A kWh meter needs a printed face with its ratings, to cover a clear pane 29.6 x 37.4 mm that curves to a 138.65 mm radius from top to bottom. The pane lies in a recess 30 x 38.2 mm. Measured from the recess's centre, the display shows through an opening 27 x 17.2 mm centred 5.6 mm up, and a signal LED shines through a 2 mm hole at (-2.7, -13.6). At (3, -15.2) an infrared sensor receives calibration data from a test bench; nobody should notice it. The meter lives indoors at -25 to +55 °C, and 200,000 are built each year.

Self-adhesive polyester film prints well, and at 0.25 mm it bends over so gentle a curve without a forming step. It measures 29.6 x 37.8 mm, so it covers the whole pane and keeps 0.2 mm from the recess all round. Its corners are rounded to 0.5 mm, as sharp ones lift first.

The display opening leaves a web only 1.3 mm wide at each side. That web and the 2 mm LED hole are too fine for a steel-rule die, so a laser cuts the outline and both openings. There is no hole over the infrared sensor: the film runs across it and hides it. The print there must let infrared through, which needs a test with the real ink.

CAD program (OpenSCAD, mm):

```openscad
// Legend plate, drawn where it sits in the meter: x and y start at the recess's centre, z at the meter's back.
// The nose is the raised front of the meter, which holds the recess; its curved face peaks at z = FRONT.

$fn = 96;

WIDTH = 36;
FRONT = 67.4;
CROWN_R = 140;
CORNER_R = 0.5;
PLAY = 0.2;
BEVEL = 1.1;
PANEL_W = 30;
PANEL_H = 38.2;
VIEW_W = 27;
VIEW_H = 17.2;
VIEW_Y = 5.6;
LED_AT = [-2.7, -13.6];
LED_SPOT = 2;
LEGEND_W = PANEL_W - 2 * PLAY;
LEGEND_H = PANEL_H - 2 * PLAY;
LEGEND_T = 0.25;

// All that lies deeper than this under the nose's curved face.
module crown(depth) {
    translate([0, 0, FRONT - CROWN_R])
        rotate([0, 90, 0])
            cylinder(r = CROWN_R - depth, h = 2 * WIDTH, center = true, $fn = 720);
}

module rounded_rectangle(w, h, r) {
    offset(r = r)
        square([w - 2 * r, h - 2 * r], center = true);
}

// A curved plate in the nose's recess, with its face this far under the crown.
module pane(w, h, thickness, depth) {
    difference() {
        intersection() {
            linear_extrude(FRONT)
                rounded_rectangle(w, h, CORNER_R);
            crown(depth);
        }
        crown(depth + thickness);
    }
}

module legend() {
    difference() {
        pane(LEGEND_W, LEGEND_H, LEGEND_T, BEVEL);
        linear_extrude(FRONT) {
            translate([0, VIEW_Y])
                square([VIEW_W, VIEW_H], center = true);
            translate(LED_AT)
                circle(d = LED_SPOT);
        }
    }
}

legend();
```
